This arm carries a lamp out to port of an ROV's tilting head and ties the sonar down. Measure from the tilt axis: x aft, y to port from the centreline, z up. A starboard arm meets it at y = 0.

The sonar is 125 mm wide, its top at z = 80, with M4 threads at y = 30, x = -40 and -4. The camera housing's top is at z = 18, with an M5 thread at x = -43, y = 75. The lamp is 66 mm across and lies fore and aft, axis at y = 283, z = 113, from x = -68 back. Its cradle, 66 mm wide, stands at z = 76 between x = -36 and 0, on four 3.5 mm screws from below at x = -30 and -6, y = 260 and 306. A 7 mm lamp cable runs inboard along the arm and needs a tie near y = 128.

The lamp weighs about 0.8 kg; allow 50 N for knocks. Sea water, one a year.

One arm a year, with a bridge, a leg and a long reach in one piece: I print it in PA12 powder. It doesn't corrode, and at 316 mm long it suits a common powder bed.

A 12 mm bridge lies over the sonar and takes its two screws. Beside the sonar a leg goes down to the camera housing, where an M5 screw sits in a deep well and clamps only the last 13 mm.

The reach is a 12 mm plate with two windows, which save mass and let water and cable through. Along its front edge runs a rib, 18 mm wide and 20 mm high. Alone, it would take 50 N at the lamp's outer edge, 206 mm away, with 10.3 N m, or 9 MPa, a small part of the nylon's strength.

At the tip two blocks flank the cradle, hollowed 0.5 mm clear of the lamp, so the cradle alone carries it. A notch in the rear rail keeps the cable tie in place.

The model, in CadQuery:

```python
"""Port arm. Here y runs to starboard, against the brief's, so the finished arm lies at negative y."""

import cadquery as cq

CAMERA_Z = (-72, 18)
SONAR_W = 125
SONAR_H = 62
SONAR_SCREWS = [(-40, 30), (-4, 30)]
SONAR_TOP = CAMERA_Z[1] + SONAR_H
BRIDGE_T, BRIDGE_Y, BRIDGE_X, BRIDGE_SCREW = 12, 90, (-58, 10), (-43, 75)
ARM_X, ARM_Z, ARM_BEAM = (-54, 24), (64, 76), 20
ARM_T, ARM_WINDOWS, ARM_RAIL_X = ARM_Z[1] - ARM_Z[0], ((104, 146), (156, 198)), -2        # the aft rail runs behind the windows
LAMP_AT = (-68, 283, 113)
LAMP_R = 33
LAMP_BAND_Z = 50
LAMP_BLOCKS, LAMP_BLOCK_Z = [(-54, -37), (6, 24)], 94
LAMP_SCREW_D = 3.5
LAMP_SCREW = (23, 12)
TIE_W = 4.8
ARM_TIE_Y = 128
ARM_TIE_WEB = (ARM_T, 13)
CLEARANCE = {3: 3.4, 4: 4.5, 5: 5.5, 6: 6.6, 8: 9, 10: 11}


def window(x0, x1, y0, y1, z0, z1, r=20):
    """A block with rounded upright edges."""
    return (
        cq.Workplane("XY", origin=((x0 + x1) / 2, (y0 + y1) / 2, z0))
        .rect(x1 - x0, y1 - y0)
        .extrude(z1 - z0)
        .edges("|Z")
        .fillet(r)
    )


BRIDGE_FOOT = 13                                       # under the head of the screw into the camera housing


def make_starboard_arm():  # split on the centreline to fit the printer
    """Half the white bracket: it bridges the sonar and reaches out to the lamp's saddle."""
    low, high = ARM_Z
    top, root, tip = SONAR_TOP + BRIDGE_T, SONAR_W / 2 + 0.5, LAMP_AT[1] + LAMP_R

    cheek = (
        cq.Workplane("XZ", origin=(0, 0.2, 0))
        .polyline([(BRIDGE_X[0] + 4, CAMERA_Z[1]), (-24, CAMERA_Z[1]), (-24, 52), (BRIDGE_X[1], low), (BRIDGE_X[1], top), (BRIDGE_X[0], top)])
        .close()
        .extrude(-(BRIDGE_Y - 0.2))
        .edges("|Y")
        .fillet(3)
        .faces(">Y")
        .edges()
        .fillet(2.5)
    )
    sonar = cq.Workplane("XY", origin=(0, 0, SONAR_TOP - 100)).box(200, 2 * root, 100, centered=(True, True, False))
    part = cheek.cut(sonar)

    plate = (
        cq.Workplane("XY", origin=(0, 0, low))
        .polyline([(ARM_X[0], root + 8), (BRIDGE_X[1] - 4, root + 8), (ARM_X[1], tip - 90), (ARM_X[1], tip), (ARM_X[0], tip)])
        .close()
        .extrude(high - low)
        .edges("|Z")
        .fillet(3)
    )
    for y0, y1 in ARM_WINDOWS:
        plate = plate.cut(window(ARM_X[0] + ARM_BEAM + 2, ARM_RAIL_X, y0, y1, low - 1, high + 1, 8))
    plate = plate.cut(
        cq.Workplane("XY", origin=(0, 0, low - 1))
        .pushPoints([(x, y) for x in (-26, -10, 6) for y in (214, 232)])
        .circle(5)
        .extrude(ARM_T + 2)
    )
    part = part.union(plate)

    beam = (
        cq.Workplane("YZ", origin=(ARM_X[0] + 1, 0, 0))
        .moveTo(root + 8, 46)
        .lineTo(BRIDGE_Y - 1, 46)
        .radiusArc((BRIDGE_Y + 17, low - 2), 18)
        .lineTo(tip - 2 * LAMP_R - 4, low - 2)
        .lineTo(tip - 2 * LAMP_R - 4, high + 6)
        .lineTo(BRIDGE_Y + 20, high + 6)
        .lineTo(root + 8, top - 2)
        .close()
        .extrude(ARM_BEAM - 2)
    )
    part = part.union(beam)

    for x0, x1 in LAMP_BLOCKS:
        part = part.union(window(x0, x1, tip - 2 * LAMP_R, tip, high, LAMP_BLOCK_Z, 3))
    lamp = cq.Workplane("YZ", origin=(-100, LAMP_AT[1], LAMP_AT[2])).circle(LAMP_R + 0.5).extrude(200)
    part = part.cut(lamp)

    # a notch in the rail keeps the cable tie in its place
    notch = (
        cq.Workplane("XY", origin=(ARM_RAIL_X + ARM_TIE_WEB[1], ARM_TIE_Y, low))
        .box(ARM_BEAM, TIE_W + 2, ARM_T, centered=(False, True, False))
    )
    part = part.cut(notch)

    part = (
        part.copyWorkplane(cq.Workplane("XY", origin=(LAMP_AT[0] + LAMP_BAND_Z, LAMP_AT[1], high)))
        .rarray(2 * LAMP_SCREW[1], 2 * LAMP_SCREW[0], 2, 2)
        .hole(LAMP_SCREW_D + 0.5)
    )
    bridge_top = cq.Workplane("XY", origin=(0, 0, top))
    part = (
        part.copyWorkplane(bridge_top)
        .pushPoints([BRIDGE_SCREW])
        .cboreHole(CLEARANCE[5], 10, top - CAMERA_Z[1] - BRIDGE_FOOT)
    )
    part = (
        part.copyWorkplane(bridge_top)
        .pushPoints(SONAR_SCREWS)
        .cboreHole(CLEARANCE[4], 8, 4)
    )
    return part


result = make_starboard_arm().mirror("XZ")
```
